Thin wires run from a forearm unit over the ribbed knit cuff of a glove. At several points a wire has to be held to the cuff and turned toward the hand. Design the piece that does it.

Measured from the point where the piece touches the knit:

1. The knit curves across the wire at a radius of about 36 mm, and stretches.
2. The wire is 0.5 mm thick and passes 2.5 to 3.5 mm above the knit. It slides to and fro all day under about 2 N, with up to 14 N for 2 s at a time, and may meet either end at up to 40° from straight.
3. An oval bead on the wire, 1.3 mm thick and 2.6 mm long, must pass through.
4. The wire's turn loads the piece with about 10 N, sideways or upward.
5. Stay within 12 mm across the wire and 8 mm along it, as other wires run close by, and the nearest two of these pieces sit side by side about 12.5 mm apart, middle to middle.

The yearly need is 180.

Sliding wire wears a sharp edge and is worn by it, so the bore decides this shape. A 1.7 mm throat passes the 1.3 mm bead with 0.4 mm to spare. Both ends open like a bell on a 3.5 mm radius, to a 4.2 mm mouth. The curve ends about 50° from the axis, so a wire that arrives at 40° still meets no edge.

With the bore 3 mm above the knit, the mouth leaves 0.9 mm below it and 0.9 mm above it under a 6 mm crown. The ends of the arch drop to 2 mm, which saves bulk. The piece is 12 mm wide and 6.5 mm long, and its underside follows the 36 mm curve.

It is sewn on, because glue would stiffen knit that has to stretch. Four 1.3 mm holes, two on each side, resist both lifting and twisting. PETG is filament-printed, and the throat and stitch holes are then drilled to clear printing marks. The drill doesn't reach the bells, where the turning wire bears, so their ridges are smoothed with fine abrasive cord, drawn to and fro through the bore at a slant.

The part in FreeCAD (millimetres):

```python
"""Cuff guide."""

import math
import FreeCAD as App
import Part
from FreeCAD import Vector

BEAD_D = 1.3
GUIDES = {"Finger guide": (13.5, 6.0, 3.2, 2.8, 12.0, 9.6), "Hand guide": (13.5, 6.0, 3.8, 2.0, 60.0, 9.6), "Cuff guide": (12.0, 6.5, 6.0, 2.0, 36.0, 7.0)}
STITCH_D, STITCH_PITCH = 1.3, 2.8
WIRE_BORE = 1.0
BEAD_BORE = BEAD_D + 0.4
BORE_D = {"Finger guide": WIRE_BORE, "Hand guide": BEAD_BORE, "Cuff guide": BEAD_BORE, "Cuff block": BEAD_BORE}  # no bead gets as far as a finger
BORE_Z = {"Finger guide": 1.6, "Hand guide": 1.9, "Cuff guide": 3.0, "Cuff block": 2.2}
FLARE_R, MOUTH_D = 3.5, {"Finger guide": 2.1, "Hand guide": 2.7, "Cuff guide": 4.2, "Cuff block": 3.4}  # a bore opens like a bell at both ends


def rod(x, y, d, z0, z1):
    """A cylinder along Z."""
    return Part.makeCylinder(d / 2, z1 - z0, Vector(x, y, z0))


def arch(width, crown, end, under):
    """A guide's end view: the underside follows the knit, and touches it at the origin."""
    half = width / 2
    foot = math.sqrt(under ** 2 - half ** 2) - under
    rise = crown - foot - end
    top_r = (half ** 2 + rise ** 2) / (2 * rise)
    top_z = crown - top_r

    # the upper corners are rounded where the top arc meets the sides
    fillet = 0.6
    cx = half - fillet
    dz = math.sqrt((top_r - fillet) ** 2 - cx ** 2)
    cz = top_z + dz
    angle = math.atan2(dz, cx)
    ax, az = top_r * math.cos(angle), top_z + top_r * math.sin(angle)
    mx, mz = cx + fillet * math.cos(angle / 2), cz + fillet * math.sin(angle / 2)

    edges = [
        Part.Arc(Vector(-half, 0, foot), Vector(0, 0, 0), Vector(half, 0, foot)).toShape(),
        Part.LineSegment(Vector(half, 0, foot), Vector(half, 0, cz)).toShape(),
        Part.Arc(Vector(half, 0, cz), Vector(mx, 0, mz), Vector(ax, 0, az)).toShape(),
        Part.Arc(Vector(ax, 0, az), Vector(0, 0, crown), Vector(-ax, 0, az)).toShape(),
        Part.Arc(Vector(-ax, 0, az), Vector(-mx, 0, mz), Vector(-half, 0, cz)).toShape(),
        Part.LineSegment(Vector(-half, 0, cz), Vector(-half, 0, foot)).toShape(),
    ]
    return Part.Face(Part.Wire(edges))


def stitch_holes(kind):
    return [(side * GUIDES[kind][5] / 2, way * STITCH_PITCH / 2) for side in (-1, 1) for way in (-1, 1)]


def flare_length(kind):
    return math.sqrt(FLARE_R ** 2 - (FLARE_R - (MOUTH_D[kind] - BORE_D[kind]) / 2) ** 2)


def wire_bore(kind, length):
    """A short throat between two bells, so that the wire slides over a curve and meets no edge."""
    r, mouth, end = BORE_D[kind] / 2, MOUTH_D[kind] / 2, length / 2
    flare = flare_length(kind)
    throat = end - flare
    angle = math.asin(flare / FLARE_R) / 2
    mx = r + FLARE_R * (1 - math.cos(angle))
    my = throat + FLARE_R * math.sin(angle)
    edges = [
        Part.LineSegment(Vector(mouth, -end, 0), Vector(0, -end, 0)).toShape(),
        Part.LineSegment(Vector(0, -end, 0), Vector(0, end, 0)).toShape(),
        Part.LineSegment(Vector(0, end, 0), Vector(mouth, end, 0)).toShape(),
        Part.Arc(Vector(mouth, end, 0), Vector(mx, my, 0), Vector(r, throat, 0)).toShape(),
        Part.LineSegment(Vector(r, throat, 0), Vector(r, -throat, 0)).toShape(),
        Part.Arc(Vector(r, -throat, 0), Vector(mx, -my, 0), Vector(mouth, -end, 0)).toShape(),
    ]
    bore = Part.Face(Part.Wire(edges)).revolve(Vector(0, 0, 0), Vector(0, 1, 0), 360)
    return bore.translated(Vector(0, 0, BORE_Z[kind]))


kind = "Cuff guide"

width, length, crown, end, under, _ = GUIDES[kind]
section = arch(width, crown, end, under)
part = section.translated(Vector(0, -length / 2, 0)).extrude(Vector(0, length, 0))
for x, y in stitch_holes(kind):
    part = part.cut(rod(x, y, STITCH_D, -5, 10))
part = part.cut(wire_bore(kind, length))

result = part
Part.show(result)
```
